The lower end of a drum pedal's return spring must be drawn down or let up to set the pedal's feel. It passes through a lug 8 mm thick whose middle is the datum, 38.5 mm above the floor. The lug has a slot of 4 × 5.4 mm, with the 4 mm side across the pedal. Two M5 finger nuts, each 7.3 mm high, clamp the lug from above and below. Only the 4.7 mm of each nut next to the lug is threaded; the rest is bored 5.4 mm. The spring's hook, of 1.7 mm wire, has to be held at any height from 18.5 to 42.5 mm above the datum, and must not twist as the nuts turn. The spring pulls upward with up to 115 N. The part is exposed to damp and handling, and 30,000 are wanted each year.

The travel is 24 mm, and the shank must also pass the lug and two nuts: 24 + 8 + 14.6 = 46.6 mm. I give the shank 47 mm, with 46 mm of it threaded, and the screw 60 mm overall. At the tightest setting its tip is then 2 mm above the floor. The upper nut's thread ends 45.2 mm from the tip, within the 46 mm, and its plain bore just meets the widening neck.

Two flats, 3.8 mm apart, run the whole length. In the 4 mm slot they stop the screw from turning with the nuts, so the spring stays straight. They cost nearly half of the thread's circumference, which 115 N can spare.

The top widens to a flat eye 6.5 mm wide with a 2.6 mm hole, loose on the 1.7 mm hook. Beside the hole 13.3 mm² remain, stressed at 9 MPa. The eye is wider than the slot, so the screw goes in from above.

I cold-head it in C10C steel, roll the thread, mill the flats, drill the eye and zinc plate it.

The model, in OpenSCAD:

```openscad
/*
Tension screw, with its tip at z = 0 and its eye up.

TENSION_Z and EYE_Z are the heights of tip and eye above the floor at one setting; the middle of the lug is then at z = 16.5.
*/

$fn = 96;

TENSION_Z = 22;
TENSION_L = 60;
EYE_L = 13;
EYE_W = 6.5;
FLATS = 3.8;
EYE_D = 2.6;
EYE_Z = 77;

function tension_screw_profile(thread = 5) =
    let (neck = TENSION_L - EYE_L, r = EYE_W / 2)
    [
        [0, 0],
        [thread / 2 - 0.4, 0],
        [thread / 2, 0.5],
        [thread / 2, neck - 0.2],
        [2.5, neck],
        [r, neck + 3],
        [r, TENSION_L - 1.5],
        [r - 0.5, TENSION_L - 0.5],
        [r - 1.5, TENSION_L],
        [0, TENSION_L]
    ];

module flats() {
    translate([-FLATS / 2, -EYE_W, 0])
        cube([FLATS, 2 * EYE_W, TENSION_L]);
}

module eye() {
    translate([0, 0, EYE_Z - TENSION_Z])
        rotate([0, 90, 0])
            cylinder(d = EYE_D, h = 2 * FLATS, center = true);
}

module screw() {
    difference() {
        intersection() {
            rotate_extrude()
                polygon(tension_screw_profile());
            flats();
        }
        eye();
    }
}

screw();
```
